Top plate of a survey drone's body, 100 a year, outdoors near petrol; its rim wall is an octagon 428 mm across, corners cut by 65 and blended at 25. In mm from the centre (x/y), flush M4 screws enter four arm blocks (46 mm squares centred 226 out on the diagonals and turned with them, each pushing 1.5 kN in the plate's plane) and posts at ±70/58, ±140/±125, ±68/−40 and ±68/88; flush M3 screws enter the rim 207 out on every side, at ±44, ±87 and ±129. An engine on M4 mounts at ±70/−58, ±70/8 and ±53/46 needs 104 × 116 clear about 0/−31, and through the plate pass 50 mm necks at ±140/−75, an M10 union at −101/−191, a 16 mm button at 112/186, grommets for 12 mm holes at ±10/165 and 8 mm at −68/−154 and 0/152, and a lead into a mast's 6 mm bore at 84/−158; M3 feet stand at 84±11/−158, −86±11/150, ±44/108±22, and on 30 × 40 turned 40° about −68/−154.

Everything on this plate is a hole or an outline, so I rout it in one set-up from phenolic laminate sheet, which is light and doesn't conduct under the cable grommets.

Thickness follows from the flush screws. An M4 countersink from 8.96 mm down to a 4.5 mm hole is 2.2 mm deep, so a 2 mm plate would be cut through; 3 mm leaves 0.8 mm under the cone. The arm load is mild at that thickness: 1.5 kN over four screws is 375 N each. Half the countersink's depth doesn't count for bearing, so each screw has 4 × 1.9 mm, which makes 49 MPa, about a third of the laminate's edgewise compressive strength.

The engine opening is 108 × 120 mm, which leaves room for a rubber edge strip, and its corners have a 6 mm radius so that a router bit can follow them and no sharp corner starts a crack. Neck holes are 52 mm, so 50 mm necks pass with 1 mm all round. The outline follows the rim wall exactly, so nothing overhangs to catch a folded arm.

CAD program (FreeCAD, mm):

```python
"""Deck."""

import FreeCAD as App
import Part
from FreeCAD import Vector
from math import cos, radians, sin

CLEAR = {2: 2.4, 3: 3.4, 4: 4.5, 5: 5.5}
SINK = {3: 6.72, 4: 8.96}
HALF, CORNER, CORNER_R = 214, 65, 25  # half the width, leg of the cut corner, blend
PLATE = 3
ENGINE_WINDOW, ENGINE_WINDOW_Y, WINDOW_R = (108, 120), -31, 6
WALL_SCREW_LINE = HALF - 7
WALL_TOP_SCREWS = (-129, -87, -44, 44, 87, 129)
STRAP_Y = 58
POST_X = 70
POST_END_Y = 125
ARMS = {"front right": (315, -1, 42, (2, 2)), "rear right": (45, 1, -17, (-11, 3)),
        "rear left": (135, -1, 30, (-5, 6)), "front left": (225, 1, -7, (-6, 2))}
BLOCK_R = 226
BLOCK_SCREWS = 46
TANK_X = 140
NECK_Y = -75
NECK_D = 50
ISOLATORS = [(s * POST_X, y) for y in (-STRAP_Y, 8) for s in (-1, 1)]
ISOLATORS += [(-53, 46), (53, 46)]  # beside the generator, behind the engine's centre of mass
RESERVOIR_AT = (-101, -191)
PORT_HOLE_D = 10.5
IGNITION_AT = (-68, -154)
IGNITION_TURN = 40
IGNITION_EARS = [(x, y) for x in (-15, 15) for y in (-20, 20)]
LEAD_HOLE_D = 8
MAST_AT = (84, -158)
MAST_BORE = 6
FOOT_SCREW_X = 11
CLIP_AT = (-86, 150)
STOP_AT = (112, 186)
STOP_D = 16
RECTIFIER_AT = (0, 108)
RECTIFIER_SCREWS = [(x, y) for x in (-44, 44) for y in (-22, 22)]
FEED_HOLE_D, RECTIFIER_LEAD_AT = 12, (0, 152)
TRAY_POSTS = [(x, y) for x in (-68, 68) for y in (-40, 88)]  # posts whose screws run on down to hold the battery tray under the body
BOARD_AT = (0, 162)
FEED_PAD_X = 10
HEAVY_PAD_Y = 3


def turned(x, y, angle):
    """The point (x, y) turned about the origin."""
    c, s = cos(radians(angle)), sin(radians(angle))
    return x * c - y * s, x * s + y * c


def shifted(at, points, angle=0):
    return [(at[0] + u, at[1] + v) for u, v in (turned(x, y, angle) for x, y in points)]


SIDES = (0, 90, 180, 270)
BLOCK_HOLES = [(x, y) for x in (-BLOCK_SCREWS / 2, BLOCK_SCREWS / 2) for y in (-BLOCK_SCREWS / 2, BLOCK_SCREWS / 2)]
BLOCK_SPOTS = [turned(BLOCK_R + x, y, arm[0]) for arm in ARMS.values() for x, y in BLOCK_HOLES]
WALL_TOP_SPOTS = [turned(WALL_SCREW_LINE, y, side) for side in SIDES for y in WALL_TOP_SCREWS]
POST_SPOTS = [(s * x, y) for x, y in ((POST_X, STRAP_Y), (TANK_X, POST_END_Y), (TANK_X, -POST_END_Y)) for s in (-1, 1)]
FOOT_HOLES = ((-FOOT_SCREW_X, 0), (FOOT_SCREW_X, 0))
FOOT_SPOTS = shifted(MAST_AT, FOOT_HOLES) + shifted(CLIP_AT, FOOT_HOLES)
IGNITION_SPOTS = shifted(IGNITION_AT, IGNITION_EARS, IGNITION_TURN)
RECTIFIER_SPOTS = shifted(RECTIFIER_AT, RECTIFIER_SCREWS)
FEED_SPOTS = shifted(BOARD_AT, [(-FEED_PAD_X, HEAVY_PAD_Y), (FEED_PAD_X, HEAVY_PAD_Y)])


def round_corners(solid, radius):
    """The upright edges of a prism, rounded."""
    return solid.makeFillet(radius, [e for e in solid.Edges if e.BoundBox.ZLength > PLATE / 2])


def octagon():
    a, b = HALF, HALF - CORNER
    corners = [(a, -b), (a, b), (b, a), (-b, a), (-a, b), (-a, -b), (-b, -a), (b, -a)]
    points = [Vector(x, y, 0) for x, y in corners]
    outline = Part.Face(Part.makePolygon(points + points[:1]))
    return round_corners(outline.extrude(Vector(0, 0, PLATE)), CORNER_R)


def hole(d, x, y):
    return Part.makeCylinder(d / 2, PLATE + 2, Vector(x, y, -1))


width, length = ENGINE_WINDOW
window = Part.makeBox(width, length, PLATE + 2, Vector(-width / 2, ENGINE_WINDOW_Y - length / 2, -1))
cuts = [round_corners(window, WINDOW_R)]
for d, spots in ((NECK_D + 2, [(-TANK_X, NECK_Y), (TANK_X, NECK_Y)]), (PORT_HOLE_D, [RESERVOIR_AT]),
                 (MAST_BORE, [MAST_AT]), (LEAD_HOLE_D, [IGNITION_AT, RECTIFIER_LEAD_AT]), (FEED_HOLE_D, FEED_SPOTS), (STOP_D + 0.2, [STOP_AT]),
                 (CLEAR[4], ISOLATORS), (CLEAR[3], FOOT_SPOTS + IGNITION_SPOTS + RECTIFIER_SPOTS)):
    cuts += [hole(d, x, y) for x, y in spots]
for size, spots in ((4, BLOCK_SPOTS + POST_SPOTS + TRAY_POSTS), (3, WALL_TOP_SPOTS)):
    r, sink_r = CLEAR[size] / 2, SINK[size] / 2
    for x, y in spots:
        cuts.append(hole(CLEAR[size], x, y))
        cuts.append(Part.makeCone(sink_r, r, sink_r - r, Vector(x, y, PLATE), Vector(0, 0, -1)))

result = octagon().cut(cuts)
Part.show(result)
```
